In a machine that bends a patient's knee, this part joins a low hip pivot to a telescopic thigh tube, one on each side of the leg. With the hip pivot's axis as datum, it stands on the flat of a mild steel eye 9 mm above the axis; the thigh sleeve, of 12.2 mm bore and 52 mm length, lies on a line that rises at 36° and crosses the vertical through the pivot 97.4 mm up. Along that line from the crossing, the sleeve's mouth is set between 32 and 172 mm in 10 mm steps, a 90° cone-pointed M5 screw clamps from below 40 mm behind the mouth, and the knee pivot lies 214 mm beyond the mouth. The drive can press 820 N through each part along the straight line from hip to knee; 1,000 a year are needed, light enough to ride on the moving frame.

The load runs straight from hip to knee, but the part has to go round a corner up to 66 mm off that line. That makes 820 N × 66 mm = 54 N m at the bend.

The sleeve fixes the outside at 12 mm. A tube with a 3 mm wall keeps 159 of a solid bar's 170 mm³ and saves a quarter of the weight. The stress is 340 MPa, and about a fifth more on the inside of the bend. 42CrMo4 at 36 HRC yields at about 900 MPa; S355 would yield there.

The tube rises 88.4 mm to the corner, turns 54° at a 24 mm radius and runs 220 mm along the sleeve's line, so 48 mm stays inside at full length. Of nineteen dimples at 10 mm pitch, fifteen seat the screw, and the four nearest the bend only show the setting at the sleeve's mouth; each leaves 1.1 mm of wall. Bending, drilling and welding to the eye come first, then hardening, so that no weld lies on hardened steel.

The model, in build123d:

```python
"""Thigh rod. Its origin is on the eye's flat, 9 mm above the hip pivot's axis; Z points up, and X toward the knee."""

import math
from build123d import *

def sin(angle):
    return math.sin(math.radians(angle))


def cos(angle):
    return math.cos(math.radians(angle))


TRAY_Z = 10
INCLINE, SCREW_Z = 2, 44
CARRIAGE_X = 519
TONGUE_Z = 16
UPRIGHT_L = 176
CALF_L = 400
CALF_RISE = 20
KNEE_ANGLE = 36
THIGH_BEND = 246
THIGH_BEND_R = 24
BAR_D = 12
THIGH_WALL = 3
SLEEVE_KNOB = 40
THIGH_MOUTH = 214
THIGH_ROD_END = 26
THIGH_RANGE = (-5, 140)
DIMPLE_D, DIMPLE_PILOT, DIMPLE_DEPTH, DIMPLE_PITCH = 4, 2, 1.3, 10
SIDE_D = 16
SIDE_Z = TRAY_Z + SIDE_D / 2
HIP_RISE = 14  # of the hip pivot's axis over SIDE_Z
EYE_FLAT = 9
DRIVE = Location((0, 0, SCREW_Z), (0, -INCLINE, 0))
CARRIAGE = DRIVE * Pos(CARRIAGE_X, 0, 0)
BOSS = CARRIAGE * Pos(0, 0, TONGUE_Z)
ANKLE = BOSS * Pos(0, 0, UPRIGHT_L)
CALF = Pos(ANKLE.position + Vector(-CALF_L, 0, CALF_RISE))
THIGH = CALF * Rot(0, -KNEE_ANGLE, 0)
BEND = (THIGH * Pos(-THIGH_BEND, 0, 0)).position
HIP = Pos(BEND.X, 0, SIDE_Z + HIP_RISE)


def turned(points):
    """The solid of an (r, z) outline about Z."""
    return Solid.revolve(Face(Wire.make_polygon([(r, 0, z) for r, z in points])), 360, Axis.Z)


def settings(low, high, knob):
    """A dimple for each setting, and those that then show at the sleeve's mouth."""
    return range(math.ceil(low / DIMPLE_PITCH) * DIMPLE_PITCH - knob, high + 1, DIMPLE_PITCH)


def dimple(depth):
    """The room of a countersunk pilot hole down from z = 0."""
    r, pilot = DIMPLE_D / 2, DIMPLE_PILOT / 2
    return turned([(0, 1), (r + 1, 1), (pilot, pilot - r), (pilot, -depth), (0, -depth - 0.6 * pilot)])


THIGH_DROP = BEND.Z - HIP.position.Z - EYE_FLAT
THIGH_REACH = THIGH_BEND - THIGH_ROD_END
THIGH_DIMPLES = [Location((0, 0, THIGH_DROP), (0, 90 - KNEE_ANGLE, 0)) * Location((BAR_D / 2, 0, THIGH_BEND - THIGH_MOUTH + SLEEVE_KNOB + longer), (0, 90, 0)) for longer in settings(*THIGH_RANGE, SLEEVE_KNOB)]

with BuildPart() as rod:
    with BuildLine(Plane.XZ):
        FilletPolyline((0, 0), (0, THIGH_DROP), (THIGH_REACH * cos(KNEE_ANGLE), THIGH_DROP + THIGH_REACH * sin(KNEE_ANGLE)), radius=THIGH_BEND_R)
    with BuildSketch(Plane.XY.rotated((0, 0, 90))):
        Circle(BAR_D / 2)
        Circle(BAR_D / 2 - THIGH_WALL, mode=Mode.SUBTRACT)
    sweep()
    with Locations(*THIGH_DIMPLES):
        add(dimple(DIMPLE_DEPTH), mode=Mode.SUBTRACT)

result = rod.part
```
